We need the control panel that closes the top of a welding carriage's body; 200 a year. Measure from its centre, x along the carriage and y across.

It lies on a flat frame, 116 × 184 mm outside, round a window of 88 × 156 mm. M4 threads wait at x ±49, y ±85.

It carries these fittings, by thread and by the width they cover on top:
- mains socket, 24 and 38 mm
- trigger socket, 12 and 19 mm
- fuse holder, 12 and 15 mm
- direction toggle, 12 and 20 mm
- arc switch, 6 and 9 mm
- speed control, 10 mm, with a 28 mm knob that turns 300 degrees and needs a scale

You place them. Keep mains and sockets apart from the switches. A plug goes in with 50 N. A toothed ring under the mains socket earths the panel. Expect gloves, dust and spatter.

The panel is flat, so it is laser cut from 1.5 mm 5052 sheet, then tumbled and anodised. At 110 × 180 mm it covers the window by 11 mm or more on every side and stays inside the frame.

A 50 N push at the middle of the 88 mm span bends it by about 0.17 × 50 × 88² / (70,000 × 1.5³) = 0.3 mm, so it needs no folded edge.

The speed control sits near the middle, at x −5, y 0, with free space for a gloved hand. The two switches lie on one side of it, at y 51 and 55. Fuse and sockets lie on the other, from y −35 to −63. Each fitting's hole is 0.3 mm over its thread. Anodising insulates, and the earthing ring's teeth may not cut through it. So the panel's underside is ground bare round the mains hole, to 32 mm diameter, before the ring goes on.

The scale has 21 engraved ticks, 15 degrees apart, which cover the knob's 300 degrees. They start at 17 mm radius, 3 mm outside the knob, and every other one is longer. At 0.3 mm deep they outlast print.

The model, in CadQuery:

```python
"""Panel. Its centre is at x = -108, y = 0, its underside at z = 0, and the scale is on top."""

import cadquery as cq

CLEAR = {2.5: 2.9, 3: 3.4, 4: 4.5, 5: 5.5, 6: 6.6, 8: 9}

PANEL_X, PANEL_L, PANEL_W, PANEL_T = -108, 110, 180, 1.5
PANEL_R = 4
PANEL_SCREWS = [(PANEL_X + s * 49, t * 85) for s in (-1, 1) for t in (-1, 1)]
REVERSER, ARC_SWITCH, SPEED_POT = (-127, 55, 12), (-91, 51, 6), (-113, 0, 10)
FUSE, TRIGGER_SOCKET, MAINS_SOCKET = (-90, -35, 12), (-93, -63, 12), (-133, -60, 24)
PANEL_HOLES = [(x, y, d + 0.3) for x, y, d in (REVERSER, ARC_SWITCH, SPEED_POT, FUSE, TRIGGER_SOCKET, MAINS_SOCKET)]
PANEL_HOLES += [(x, y, CLEAR[4]) for x, y in PANEL_SCREWS]
DIAL_TICKS = [(17, 24 if k % 2 == 0 else 21, 150 - 15 * k) for k in range(21)]  # from and to radius, angle
TICK_W, TICK_DEPTH = 0.2, 0.3


def plate(thickness, holes):
    blank = (
        cq.Workplane("XY")
        .center(PANEL_X, 0)
        .rect(PANEL_L, PANEL_W)
        .extrude(thickness)
        .edges("|Z")
        .fillet(PANEL_R)
    )
    drills = cq.Workplane("XY")
    for x, y, d in holes:
        drills = drills.add(cq.Workplane("XY").center(x, y).circle(d / 2).extrude(thickness))
    return blank.cut(drills.combine())


panel = plate(PANEL_T, PANEL_HOLES)
for start, end, angle in DIAL_TICKS:
    tick = (
        cq.Workplane("XY", origin=(SPEED_POT[0], SPEED_POT[1], PANEL_T))
        .transformed(rotate=(0, 0, angle))
        .center((start + end) / 2, 0)
        .rect(end - start, TICK_W)
        .extrude(-TICK_DEPTH)
    )
    panel = panel.cut(tick)

result = panel
```
